A robot's head nods about an axis through its ears. On the left, a servo inside drives it. Your part takes that torque to the head shell, and it also holds a loudspeaker. Distances are inward from the ear's outer plane, along the axis.

- **Servo:** its disc ends at 68 mm, with four M3 threads on a 14 mm circle. It stalls at 6 N m.
- **Head shell:** a 127.2 mm bore with a seat 2 mm deep that runs out to the shell's edge, 132 mm across, and a notch 6 mm wide. Depth and turn must repeat.
- **Speaker:** 45 mm, its flange at 10 mm, with screws 29 mm either side of the axis. It needs a closed chamber and a way for its lead.
- **Ear cover:** a 120 mm disc, flush with the outer plane, on three 10 mm pegs on a 90 mm circle. The pegs end at 12 mm in 6 × 3 mm magnets. It pulls off by hand.

One per robot, so 100 a year.

Cup, speaker chamber and drive arm in one piece call for a printed part: PA12 from the powder bed, with walls of 2 to 2.5 mm.

The outside is a shallow cup, 122 mm across and 10 mm deep. That leaves a 1 mm ring round the cover for the sound. The cup's floor is a 2.5 mm baffle for the speaker.

Behind it a cone narrows from 50 to 33 mm and ends at 68 mm on the servo's disc. The cone is at once the speaker's chamber and the shaft. Its end is 4 mm thick with four 3.4 mm holes. At stall each screw carries 6 N m / (4 × 7 mm) = 214 N.

A 2 mm flange rests on the shell's seat and sets the depth. A key 5.8 mm wide sits in the notch and sets the turn. Glue under the flange and round the 127 mm rim holds the pod in the shell. A print of that width can come out 0.4 mm too wide, and the bore leaves only 0.2 mm, so a tight rim is sanded down to 127 mm before it is glued. Three sockets, 10.6 mm wide, receive the cover's pegs, with magnets in their floors. An 8 mm hole in the cone lets the lead in. Left open, it would be a leak of 50 mm² in the chamber, so it is filled with silicone round the lead before the speaker is screwed on. The silicone is a neutral-cure one of the alkoxy kind, which doesn't corrode copper; the oxime kind can.

The part in CadQuery (millimetres):

```python
"""Left ear pod."""

import math
import cadquery as cq

CLEAR = {2.5: 2.7, 3: 3.4, 4: 4.5, 5: 5.5, 6: 6.6, 8: 9}


def polar(r, count, start=0):
    return [(r * math.cos(a), r * math.sin(a)) for a in (math.radians(start + 360 * k / count) for k in range(count))]


HEAD = ((0, 110), (30, 107.5), (57, 100), (87, 88), (115, 74), (134, 65))  # turned about the ear axis: x, radius
PRINT_WALL = 2
EAR_D, EAR_GAP, EAR_DEPTH, EAR_PEGS, EAR_PEG_D = 120, 1, 10, polar(45, 3, 90), 10
EAR_MAGNET_Z = -EAR_DEPTH - 2
POD_D = 127
POD_FLANGE = 2
POD_KEY = (6, 3)
CHEEK_X = 66
HORN_HOLES = polar(7, 4, 45)
SPEAKER_WAY_X, BAFFLE_T = 88, 2.5
SPEAKER_D = 45
SPEAKER_SCREWS = [(0, 29), (0, -29)]


def turned(profile):
    """Revolves corners (radius, z) about z."""
    return cq.Workplane("XZ").polyline(profile).close().revolve(360, (0, 0), (0, 1))


def pegs(spots, d, low, high, plane="XY"):
    return cq.Workplane(plane).workplane(offset=low).pushPoints(spots).circle(d / 2).extrude(high - low)


def ear_pod(cheek, floor):
    """A speaker's baffle and chamber, whose end lies on the tilt axis and carries the head. A flange sets its depth and a key its turn.

    z = 0 is the ear's outer plane, and z points outward. CHEEK_X and SPEAKER_WAY_X count from the head's middle, 134 mm further in.
    """
    tip, bore, back = cheek - HEAD[-1][0], SPEAKER_D / 2 + 0.5, -EAR_DEPTH - BAFFLE_T
    rim, cup, edge = POD_D / 2, EAR_D / 2 + EAR_GAP, HEAD[-1][1]
    key = (
        cq.Workplane("XY", origin=(0, 1 - edge, -POD_FLANGE))
        .rect(POD_KEY[0] - 0.2, 3.6)
        .extrude(0.3 - POD_KEY[1])
    )
    return (
        turned([(0, tip), (16.5, tip), (bore + PRINT_WALL, back - 1.5), (bore + PRINT_WALL, back), (rim - 1, back), (rim, back + 1),
                (rim, -POD_FLANGE), (edge + 1, -POD_FLANGE), (edge, 0), (cup, 0), (cup, -EAR_DEPTH), (0, -EAR_DEPTH)])
        .union(key)
        .union(pegs(SPEAKER_SCREWS, 9, -EAR_DEPTH - 11, back))
        .union(pegs(EAR_PEGS, EAR_PEG_D + 4, EAR_MAGNET_Z - 5, back))
        .cut(turned([(0, tip + floor), (14.5, tip + floor), (bore, back - 1.5), (bore, 0), (0, 0)]))
        .cut(pegs(SPEAKER_SCREWS, 2.3, -EAR_DEPTH - 9, 0))
        .cut(pegs(EAR_PEGS, EAR_PEG_D + 0.6, EAR_MAGNET_Z, 0))
        .cut(pegs(EAR_PEGS, 6.2, EAR_MAGNET_Z - 3, 0))
        .cut(pegs([(0, SPEAKER_WAY_X - HEAD[-1][0])], 8, -30, 0, "XZ"))  # filled with silicone round the speaker's lead
    )


result = ear_pod(CHEEK_X, 4).cut(pegs(HORN_HOLES, CLEAR[3], CHEEK_X - HEAD[-1][0], 0))
```
